- Insulates a live heating core from the earthed metal case round it, at 1,150 V DC and a 2.5 kV AC test.
- Case: bore 49 x 19 mm with 2 mm corners, 180 mm long, with a metal plate at each end. The liner must slide in with its core.
- Datum: the case's lower end. From 0 to 12 mm a ceramic plug, 45.8 x 17.4 mm with 1.5 mm corners, is cemented inside the liner. The top 9 mm is closed by poured cement; dry sand fills the rest and presses outwards.
- No straight gap may lead from the sand to the case.
- The case runs at 240 °C and the wire at a mean of 400 °C. The case grows more than the core.
- 6,000 a year.

The liner needs electric strength well above 240 °C in very little room, which suits mica sheet. At 0.5 mm thick it leaves 46.4 x 17.6 mm inside for the plug and its cement.

A seamless mica tube of this flat shape would need its own tooling. Instead, a plain rectangle is cut with a steel-rule die and folded hot round a form, with 1.5 mm inside radii so that the sheet doesn't crack.

The edges overlap by 12 mm on one narrow side. A discharge would have to creep along that lap to reach the case. The lap makes the tube 48 mm wide, still 1 mm less than the bore, and the sand later beds it outwards.

It is 179 mm long, 1 mm short of the case, so the end plates don't crush it. That length covers plug, sand and cement in one piece.

The model, in OpenSCAD:

```openscad
// Mica liner. Folded to a tube whose edges lap, so that no gap leads straight from the wire to the case.

$fn = 96;

CASE_W = 52;
CASE_H = 22;
CASE_L = 180;
CASE_WALL = 1.5;
BORE_W = CASE_W - 2 * CASE_WALL;
BORE_H = CASE_H - 2 * CASE_WALL;

// inside the liner, which slides in with play and is bedded by the sand
ROOM_W = BORE_W - 2.6;
ROOM_H = BORE_H - 1.4;
ROOM_R = 1.5;

// phlogopite; it laps plug and seal
LINER_T = 0.5;
LINER_LAP = 12;
LAP_GAP = 0.1;
LINER_L = CASE_L - 1;
LAP_STEP = LINER_T + LAP_GAP;

// One face of the folded sheet, at a distance outwards from its middle line.
// The line starts upwards (+y) and turns left by 90 degrees at each corner.
function face(middle, radius, distance) = let (last = len(middle) - 1) [
    middle[0] + [distance, 0],
    for (i = [1 : last - 1])
        let (
            heading = 90 * i,
            centre = middle[i] + radius * [-cos(heading) - sin(heading), cos(heading) - sin(heading)]
        )
        for (step = [0 : $fn / 4])
            let (a = heading - 90 + step * 360 / $fn)
            centre + (radius + distance) * [cos(a), sin(a)],
    middle[last] + [distance, 0]
];

// Section of a folded sheet, from the corners of its middle line and its inside radius.
module folded(middle, thickness, radius) {
    outside = face(middle, radius + thickness / 2, thickness / 2);
    inside = face(middle, radius + thickness / 2, -thickness / 2);
    polygon(concat(outside, [for (i = [len(inside) - 1 : -1 : 0]) inside[i]]));
}

x = (ROOM_W + LINER_T) / 2;
y = (ROOM_H + LINER_T) / 2;
lap = LINER_LAP / 2;

module liner() {
    linear_extrude(height = LINER_L)
        folded([[x + LAP_STEP, -lap], [x + LAP_STEP, y], [-x, y], [-x, -y], [x, -y], [x, lap]], LINER_T, ROOM_R);
}

liner();
```
